The drone's pusher motor stands behind the fuselage's end wall, and this piece carries it there.

All positions are from the motor's axis. On the wall side are four round spacers, 8 mm across and 10 mm high, at 37 mm to each side and 24 mm above and below, each with an M4 screw put in from behind. On the motor side the base has four M4 threads on a 35 mm circle, on the vertical and horizontal axes. The motor's turning bell is 78 mm across, and the motor must come off together with this piece. Three 4 mm leads pass from wall to motor, 28 mm below the axis.

Full power gives roughly 100 N of thrust and 3.5 N m of torque. Motor and propeller weigh 0.7 kg, at up to 3 g. Open to rain. 120 a year.

Four wall screws outside the bell and four motor screws inside it: the shortest link is a flat X. It is laser-cut from 3 mm 6061-T6 and anodised for the rain.

The middle is a 49 mm disc, which leaves almost 5 mm of metal outside the motor's holes. Four arms, 13 mm wide, run out to the wall screws at 44 mm radius. That is outside the bell's 39 mm, so a key reaches the screws with the motor in place, and both come off together.

Thrust puts 25 N on each arm, about 20 mm outside the disc: 490 N mm over 19.5 mm³ is 25 MPa. The torque adds 3,500 / (4 x 44) = 20 N along the plate at each screw. With a yield near 275 MPa there is ample room for the motor's weight and for vibration.

Between the two lower arms the plate is open, so the leads pass under the disc. There is a 16 mm hole in the middle.

The part in CadQuery (millimetres):

```python
"""Cross mount."""

import math
import cadquery as cq

CROSS_T = 3
PUSH_PCD = 35
CROSS_HOLES = [(x, z) for x in (-37, 37) for z in (-24, 24)]
CLEAR = {2: 2.4, 2.2: 2.5, 2.9: 3.3, 3: 3.4, 4: 4.5, 5: 5.5, 6: 6.6}

SIDES = (1, -1)

x, z = CROSS_HOLES[-1]
part = cq.Workplane("XY").circle(PUSH_PCD / 2 + 7).extrude(CROSS_T)
for s in SIDES:
    arm = (
        cq.Workplane("XY")
        .slot2D(2 * math.hypot(x, z) + 13, 13, s * math.degrees(math.atan2(z, x)))
        .extrude(CROSS_T)
    )
    part = part.union(arm)

result = (
    part.faces(">Z").workplane(origin=(0, 0, 0))
    .pushPoints(CROSS_HOLES)
    .hole(CLEAR[4])
    .faces(">Z").workplane(origin=(0, 0, 0))
    .polarArray(PUSH_PCD / 2, 0, 360, 4)
    .hole(CLEAR[4])
    .faces(">Z").workplane(origin=(0, 0, 0))
    .hole(2 * 8)
)
```
